One shaft carries everything that turns in a small belt-drive servo motor. Stations are from the mounting flange, positive toward the pulley.

- +9 to +20.7: pulley, 8 mm bore, with a 2 x 2 x 8 key centred at +15
- +0.3 to +4.3: lip seal for 10 mm, fitted over the front end
- -1.1 to -7.1: bearing, 10 mm bore, with a 1 mm snap ring against its front
- -10.5 to -30.5: rotor core and two balance rings, 9 mm bore
- -37.5 to -42: brake hub, 8 mm bore
- -44.5 to -59: fixed brake magnet, 9 mm bore; no contact
- -59.4 to -64.4: bearing, 6 mm bore
- -69.5 to -78: encoder hub, 5 mm bore, with a set screw at -73.7; a magnet behind the shaft fills the last 1.5 mm of its bore

The belt pulls 76 N at +16.5, thrust is 39 N, peak torque 0.48 N m, top speed 6,000 rpm. The rotor parts are pressed on. 6,000 a year.

Seven fits on one axis decide how this shaft is made. It is turned in 42CrMo4 with a 60° centre in each end, so every seat can be ground between the same centres.

A 12 mm collar from -7.1 to -10.5 locates the front bearing on one side and the rotor on the other. Behind it the diameters only fall: 9.02, 8.8, 8.02, 7.8, 6.005 and 4.99 mm. Each part slides freely until it reaches the diameter it is fitted on. Press seats are 0.02 mm over nominal, bearing journals 0.005 mm.

In front of the collar the bearing journal's 10.005 mm ends in the snap ring's groove. Carried on to +7.8, it would have the front bearing pressed across the seal's track, which can score it. From the groove to the taper the shaft is therefore ground to 9.98 mm, +0 and -0.02: the bearing's bore, 9.992 mm at its smallest, slides over it, and a 10 mm seal still runs on it. The snap ring's edges could score the track too, so it is fitted over a thin sleeve.

The rear bearing carries 27 N, so the moment beside the collar is 27 × 51.4 = 1,390 N mm. On 9 mm that is 19 MPa, far below what this steel bears.

At +9 a taper, 1.2 mm long and 0.4 mm deep, leads the seal's lip on. A flat 0.4 mm deep takes the encoder hub's set screw, so its burr does not score the seat.

CAD program (build123d, mm):

```python
"""Shaft."""

from math import radians, tan
from build123d import *

DRAFT = 0.6  # default angle of lean(), in degrees; the shaft itself has no draft
EDGE = 0.3
FRONT_BEARING, REAR_BEARING = (10, 22, 6, 13.8), (6, 15, 5, 8.9)
CLIP_GROOVE_W = 1.1
SNAP_GROOVE_D, SNAP_RING_D = 9.6, 12.2  # a ring on the shaft takes blows on the pulley into the front bearing
FRONT_BEARING_Z = -CLIP_GROOVE_W - FRONT_BEARING[2]
REAR_BEARING_Z = -64.4  # the bearing's rear face; its front face meets the shaft's shoulder
BRAKE_SEAT_Z = -59
LAYERS = 32
SHEET = 0.5
STACK = LAYERS * SHEET
STACK_FRONT_Z = -12.5
STACK_REAR_Z = STACK_FRONT_Z - STACK
BALANCE_T = 2
PRESS, BEARING_PRESS = 0.02, 0.005
PULLEY_SEAT_D, COLLAR_D, CORE_SEAT_D, NECK_D, HUB_SEAT_D, BRAKE_NECK_D, ENCODER_SEAT_D = 8, 12, 9, 8.8, 8, 7.8, 5
SHAFT_NOSE_Z, SHOULDER_Z, ENCODER_HUB_Z, SHAFT_TAIL_Z = 20.5, 9, -69.5, -76.5
SEAL_LEAD, SEAL_LEAD_L, CENTRE_DEPTH = 0.4, 1.2, 1.8  # the taper behind the pulley leads the seal's lip on; 60 degree centres in both ends
SEAL_TRACK_D = 9.98  # +0 / -0.02: the front bearing slides over it
COLLAR_Z, CORE_SEAT_Z = STACK_FRONT_Z + BALANCE_T, STACK_REAR_Z - BALANCE_T - 0.5
KEY_W = 2
KEY_L = 8
KEY_DEPTH = 1.2
KEY_Z = 15
FLAT_DEPTH, FLAT_L, SET_SCREW_Z = 0.4, 3.4, -73.7
YOKE_L = 14.5
AIR_GAP = 0.12
ARMATURE_T = 2
HUB_L = 4.5
YOKE_FACE_Z = BRAKE_SEAT_Z + YOKE_L
ARMATURE_Z = YOKE_FACE_Z + AIR_GAP
DISC_Z = ARMATURE_Z + ARMATURE_T
HUB_Z = DISC_Z + 0.4  # clear of the armature at any end play


def lean(length, angle=DRAFT):
    """How far a sloping wall moves over a length; here it gives the centres' radius."""
    return abs(length) * tan(radians(angle))


def round_off(sketch, points, radius):
    """Fillets the corners of the open sketch that lie nearest the points."""
    fillet([sketch.vertices().sort_by_distance((x, y, 0))[0] for x, y in points], radius)


def half_section(points, rounded=(), radius=0.8):
    """A turned outline from (radius, z) corners, ready to revolve."""
    with BuildSketch(Plane.XZ) as section:
        clockwise = sum(a[0] * b[1] - b[0] * a[1] for a, b in zip(points, points[1:] + points[:1])) < 0
        Polygon(*(points[::-1] if clockwise else points), align=None)
        if rounded:
            round_off(section, [points[k] for k in rounded], radius)
    return section.sketch


def ring_section(bore, outside, length, inner=0.0, outer=0.0):
    """Half section of a ring on z = 0, with its bore and its outside chamfered at both ends."""
    a, b = bore / 2, outside / 2
    out = [(b - outer, 0), (b, outer), (b, length - outer), (b - outer, length)] if outer else [(b, 0), (b, length)]
    inside = [(a + inner, length), (a, length - inner), (a, inner), (a + inner, 0)] if inner else [(a, length), (a, 0)]
    return half_section(out + inside)


# The bearing journal ends inside the snap ring's groove
SHAFT_FRONT = [(FRONT_BEARING[0] + BEARING_PRESS, -CLIP_GROOVE_W / 2), (SEAL_TRACK_D, SHOULDER_Z), (PULLEY_SEAT_D + PRESS, SHAFT_NOSE_Z)]
SHAFT_REAR = [(CORE_SEAT_D + PRESS, CORE_SEAT_Z), (NECK_D, HUB_Z + HUB_L), (HUB_SEAT_D + PRESS, HUB_Z - 0.5),
              (BRAKE_NECK_D, REAR_BEARING_Z + REAR_BEARING[2]), (REAR_BEARING[0] + BEARING_PRESS, ENCODER_HUB_Z), (ENCODER_SEAT_D - 0.01, SHAFT_TAIL_Z)]


def shaft_side(steps, start):
    """The corners of one side of the shaft, from the collar to its end; each step has a lead-in."""
    corners, way = [], 1 if steps[0][1] > start else -1
    for (d, end), after in zip(steps, [s[0] for s in steps[1:]] + [0]):
        lead = min(EDGE, (d - after) / 4)
        lead, length = (SEAL_LEAD, SEAL_LEAD_L) if end == SHOULDER_Z else (lead, lead if lead == EDGE else 3 * lead)
        corners += [(d / 2, start), (d / 2, end - way * length), (d / 2 - lead, end)]
        start = end
    return corners


def make_ring(bore, outside, length, inner=0.0, outer=0.0):
    with BuildPart() as ring:
        revolve(ring_section(bore, outside, length, inner, outer), Axis.Z)
    return ring.part


front, rear = shaft_side(SHAFT_FRONT, FRONT_BEARING_Z), shaft_side(SHAFT_REAR, COLLAR_Z)
centre = lean(CENTRE_DEPTH, 30)
with BuildPart() as shaft:
    revolve(half_section([(0, SHAFT_TAIL_Z + CENTRE_DEPTH), (centre, SHAFT_TAIL_Z), *rear[::-1], (COLLAR_D / 2, COLLAR_Z), (COLLAR_D / 2, FRONT_BEARING_Z),
                          *front, (centre, SHAFT_NOSE_Z), (0, SHAFT_NOSE_Z - CENTRE_DEPTH)]), Axis.Z)
    with Locations((0, 0, -CLIP_GROOVE_W)):
        add(make_ring(SNAP_GROOVE_D, SNAP_RING_D, CLIP_GROOVE_W), mode=Mode.SUBTRACT)
    with BuildSketch(Plane.YZ.offset(PULLEY_SEAT_D / 2 - KEY_DEPTH)):
        with Locations((0, KEY_Z)):
            SlotOverall(KEY_L, KEY_W, rotation=90)
    extrude(amount=KEY_W, mode=Mode.SUBTRACT)
    with Locations((ENCODER_SEAT_D / 2 - FLAT_DEPTH, 0, SET_SCREW_Z)):
        Box(1, ENCODER_SEAT_D, FLAT_L, align=(Align.MIN, Align.CENTER, Align.CENTER), mode=Mode.SUBTRACT)

result = shaft.part
```
